Where a robot's cable harness meets the motor leads, a block of connectors stands out of the elbow's side. It needs a removable cover.

- Mounting face: flat, 126 × 116 mm with rounded corners, with a 62 mm square window in its middle.
- Threads: four M4, 8 mm deep, at 57 mm either way from the centre along the long side and 52 mm along the short side.
- Connector frame on that face: 86 × 66 mm and 3 mm thick, its long side along the face's. Two M4 screw heads stand on it, 38 mm either side of the centre.
- Connectors: a block 59 mm square, standing 85 mm out. All cables leave inward, through the window.
- Workshop knocks and oily dust; opened for service.
- 200 a year.

With every cable leaving inward, the cover can be a closed box with no openings to seal. It is cast in sand from A356 over one core, and the joint face is then milled and drilled.

The flange is 124 × 114 mm and 4 mm thick. The box stands 10 mm inside its edge, which leaves room for the M4 heads, one in the middle of each side. With 5 mm walls the mouth is 94 × 84 mm and clears the connector frame by 4 mm or more.

The sides lean in by 3°, so pattern and core draw easily. At the connectors' tops the room is still about 85 × 75 mm round a 59 mm block. It is 120 mm deep inside, which leaves 35 mm over the connectors. The crown's outer edge is rounded at 14 mm.

The part in FreeCAD (millimetres):

```python
"""Harness hood."""

import math
import FreeCAD as App
import Part
from FreeCAD import Vector

DRAFT = 2
CLEAR = 4.5  # ISO 273, medium
COVER_WALL, COVER_FLANGE, COVER_STOCK = 5, 4, 2

width, depth, radius = 124, 114, 30
rim, height, draft, edge = 10, 125, 3, 14
points = [(57, 0), (0, 52), (-57, 0), (0, -52)]


def polar(radius, angle):
    return radius * math.cos(math.radians(angle)), radius * math.sin(math.radians(angle))


def corners(w, h, x=0, y=0):
    return [(x + i * w / 2, y + j * h / 2) for i, j in ((1, 1), (-1, 1), (-1, -1), (1, -1))]


def outline(z, r):
    """A rounded rectangle about the hood's corner centres, with corner radius r."""
    centres = corners(width - 2 * radius, depth - 2 * radius)
    edges = []
    for k, (x, y) in enumerate(centres):
        start, end = 90 * k, 90 * (k + 1)
        following = centres[(k + 1) % 4]
        u, v = polar(r, end)
        edges.append(Part.makeCircle(r, Vector(x, y, z), Vector(0, 0, 1), start, end))
        edges.append(Part.makeLine(Vector(x + u, y + v, z), Vector(following[0] + u, following[1] + v, z)))
    return Part.Wire(edges)


def drawn(z, r, reach, draft=DRAFT, edge=0):
    """Raises an outline from the parting with draft, and rounds the far edges."""
    top = z + reach
    far = r - reach * math.tan(math.radians(draft))
    block = Part.makeLoft([outline(z, r), outline(top, far)], True, True)
    if edge:
        block = block.makeFillet(edge, [e for e in block.Edges if e.CenterOfMass.z > top - 0.01])
    return block


def cover_skin():
    flange = drawn(-COVER_STOCK, radius, COVER_FLANGE + COVER_STOCK)
    dome = drawn(0, radius - rim, height, draft, edge)
    return flange.fuse(dome).removeSplitter()


def cover_room():
    return drawn(-COVER_STOCK, radius - rim - COVER_WALL, height - COVER_WALL + COVER_STOCK,
                 draft, edge - COVER_WALL)


shell = cover_skin().cut(cover_room())

# joint face
stock = COVER_STOCK + 1
shell = shell.cut(Part.makeBox(width + 8, depth + 8, stock, Vector(-width / 2 - 4, -depth / 2 - 4, -stock)))

# screw holes
for x, y in points:
    shell = shell.cut(Part.makeCylinder(CLEAR / 2, COVER_FLANGE + 2, Vector(x, y, -1)))

result = shell.removeSplitter()
Part.show(result)
```
